Two of these, side by side, form the upper half of the toggle that holds a breaker's contacts shut. Each joins a 4 mm knee pin, on which it turns, to a pin 17 mm away whose 3 mm end is riveted to it; its inner face lies 1.1 mm from the mechanism's middle plane and the next moving piece starts at 2.15 mm, so barely a millimetre is left for it. A short circuit pushes the pair with about 630 N along their length, and 100,000 are needed a year.

The gap of 1.05 mm settles the thickness at 1 mm, so the question is whether so thin a strut holds half of 630 N, or 315 N.

- **Buckling:** with a width of 7.5 mm, Euler's formula for a pin-ended strut of 17 mm gives π² x 210,000 x 0.625 / 17² = 4.5 kN. That is 598 MPa, above the 340 MPa or so at which unhardened C45 yields, so Johnson's formula applies: 340 x (1 - 340 / (4 x 598)) = 292 MPa, or 2.2 kN, seven times the load.
- **Bearing:** at the riveted end, 315 N / (3 x 1 mm) = 105 MPa. At the knee it is 79 MPa.

C45 steel carries this without hardening. The outline is a plain slot shape with round ends, which leaves 1.7 mm of metal round the knee hole. The holes differ: 4.1 mm turns on the knee pin, and 3.1 mm takes the riveted end. Piercing both in one die before blanking keeps the 17 mm equal across the pair, so both links share the load. The links are zinc plated.

The model, in CadQuery:

```python
"""Upper link."""

import cadquery as cq

LINK_T = 1
PIN_D = 4
TAIL_D = 3
PIN_PLAY = 0.1
LINK_L = 17
LINK_W = 7.5
PIN_HOLE, TAIL_HOLE = PIN_D + PIN_PLAY, TAIL_D + PIN_PLAY

far_hole = TAIL_HOLE

link = (
    cq.Workplane("XY")
    .moveTo(LINK_L / 2, 0)
    .slot2D(LINK_L + LINK_W, LINK_W)
    .moveTo(0, 0)
    .circle(PIN_HOLE / 2)
    .moveTo(LINK_L, 0)
    .circle(far_hole / 2)
    .extrude(LINK_T / 2, both=True)
)

result = link
```
